- The front foot of a waddling toy: it slides over the floor while two cams at the back do the lifting.
- Datum: the face of a round boss, 4.8 mm across, on the front of the ring that holds the body. y up, z forward.
- The boss takes a 2.2 × 6.5 screw with a 4.2 mm head, and at least 4 mm of the screw must grip.
- Behind the face: the ring's rib from z −3.5, about 2 mm either side of the axis, and its band from z −5.3, 4.6 either side. The can's wall is at z −7 and its foot at y −19.
- The floor is at y −23.3.
- Load: 0.27 N, dragged both ways and twisted at each step.
- It must not swing round if the screw works loose.
- 150,000 a year, hard indoor floors.

A loose screw is the likely fault here, so the leg has a second hold. A shelf 2.7 mm below the axis reaches back under the ring's rib, about 0.5 mm clear of it. If the leg starts to swing, the shelf catches the rib.

The head has a 2 mm deep socket over the boss, which carries the side loads, and the screw only keeps it on. Its head bears on 1.5 mm of plastic, so 5 mm of thread grips.

Below the shelf a 1.5 mm blade narrows from 8.4 to 3 mm. Its back lies at z −5.3, level with the outside of the ring's band, and a 1.3 mm fin in front stiffens it. The toe is a ball of 1.7 mm radius, which slides in any direction and doesn't catch.

ABS is tough enough for a light toy. The leg is moulded along the screw's axis, and the core forms the socket, so no slide is needed.

The part in build123d (millimetres):

```python
"""Short leg. z = 0 bears on the ring's boss, +z is forward, and the toe points to -y."""

import math
from build123d import *

DRAFT = 1  # bosses and pegs
WALL_DRAFT = 0.6  # tall thin walls
WALL = 1.3
ROOT_R = 0.4
EDGE_R = 0.6
SCREW_HOLE_D = 2.4
HEAD_ROOM_D = 4.6
BOSS_D = 4.8
PLATE = 1.5
SHORT_LEG_L, SHORT_LEG_HALF, SHORT_LEG_BACK, SHORT_LEG_FRONT, TOE_R = 23.3, 4.2, 5.3, 4.2, 1.7
SHORT_LEG_SHELF, SHORT_LEG_SOCKET = BOSS_D / 2 + 0.3, 2  # the shelf reaches under the ring's rib, and keeps a loose leg from swinging round
UP = (Align.CENTER, Align.CENTER, Align.MIN)
CUT = Mode.SUBTRACT


def tan(degrees):
    return math.tan(math.radians(degrees))


def post(spots, d, root, tip, mode=Mode.ADD, draft=DRAFT):
    """Round bosses or cored holes along z, of diameter d at the root and narrower at the tip."""
    length = abs(tip - root)
    with Locations(*[Location((u, v, root), (0 if tip > root else 180, 0, 0)) for u, v in spots]):
        if draft:
            Cone(d / 2, d / 2 - length * tan(draft), length, align=UP, mode=mode)
        else:
            Cylinder(d / 2, length, align=UP, mode=mode)


def bore(spots, d, start, end):
    """Holes formed by plain core pins."""
    post(spots, d, start, end, CUT, 0)


def rise(sketch, root, tip, mode=Mode.ADD, draft=WALL_DRAFT):
    """A sketch drawn out along z from root to tip, with draft."""
    for face in sketch.faces():
        solid = Solid.extrude_taper(face if face.normal_at().Z > 0 else -face, (0, 0, abs(tip - root)), draft)
        add(Pos(0, 0, root) * (solid if tip > root else solid.mirror(Plane.XY)), mode=mode)


def slab(u0, u1, v0, v1, root, tip, mode=Mode.ADD, draft=WALL_DRAFT):
    """A rectangular wall or pocket along z, with draft."""
    with BuildSketch() as plan:
        with Locations(((u0 + u1) / 2, (v0 + v1) / 2)):
            Rectangle(abs(u1 - u0), abs(v1 - v0))
    rise(plan.sketch, root, tip, mode, draft)


def fin(u, thick, profile):
    """A drafted wall at u whose side view is the profile (v, w); its root is at the first point's w."""
    root = profile[0][1]
    tip = max((w for _, w in profile), key=lambda w: abs(w - root))
    with BuildPart() as wall:
        with BuildSketch(Plane.YZ.offset(u)):
            Polygon(*profile, align=None)
        extrude(amount=thick, both=True)
        slab(u - thick / 2, u + thick / 2, min(profile)[0] - 2, max(profile)[0] + 2, root, tip, Mode.INTERSECT)
    return wall.part


shelf, toe = -SHORT_LEG_SHELF, TOE_R - SHORT_LEG_L
with BuildPart() as leg:
    with BuildSketch(mode=Mode.PRIVATE) as head:
        Circle(SHORT_LEG_HALF)
        Rectangle(2 * SHORT_LEG_HALF, 0.7 - shelf, align=(Align.CENTER, Align.MAX))
        split(bisect_by=Plane.XZ.offset(0.7 - shelf), keep=Keep.BOTTOM)
    rise(head.sketch, -SHORT_LEG_SOCKET, SHORT_LEG_FRONT, draft=DRAFT)
    fillet(leg.faces().sort_by(Axis.Z)[-1].edges(), ROOT_R)
    slab(-SHORT_LEG_HALF - 0.4, SHORT_LEG_HALF + 0.4, shelf - 1.6, shelf, -SHORT_LEG_BACK, SHORT_LEG_FRONT + 0.4)
    fillet(leg.edges().group_by(Axis.Z)[-1].filter_by(Axis.Y), EDGE_R)
    with BuildSketch(Plane.XY.offset(-SHORT_LEG_BACK)):
        Polygon((-SHORT_LEG_HALF, shelf - 1), (-1.5, toe), (1.5, toe), (SHORT_LEG_HALF, shelf - 1), align=None)
    extrude(amount=PLATE)
    add(fin(0, WALL, [(shelf - 1, PLATE - SHORT_LEG_BACK), (toe + 0.5, PLATE - SHORT_LEG_BACK), (shelf - 1.2, SHORT_LEG_FRONT)]))
    with Locations((0, toe, -SHORT_LEG_BACK)):
        Sphere(TOE_R)
    post([(0, 0)], BOSS_D + 0.4, -SHORT_LEG_SOCKET, 0, CUT)
    post([(0, 0)], HEAD_ROOM_D, SHORT_LEG_FRONT, PLATE, CUT)
    bore([(0, 0)], SCREW_HOLE_D, 0, PLATE)

result = leg.part
```
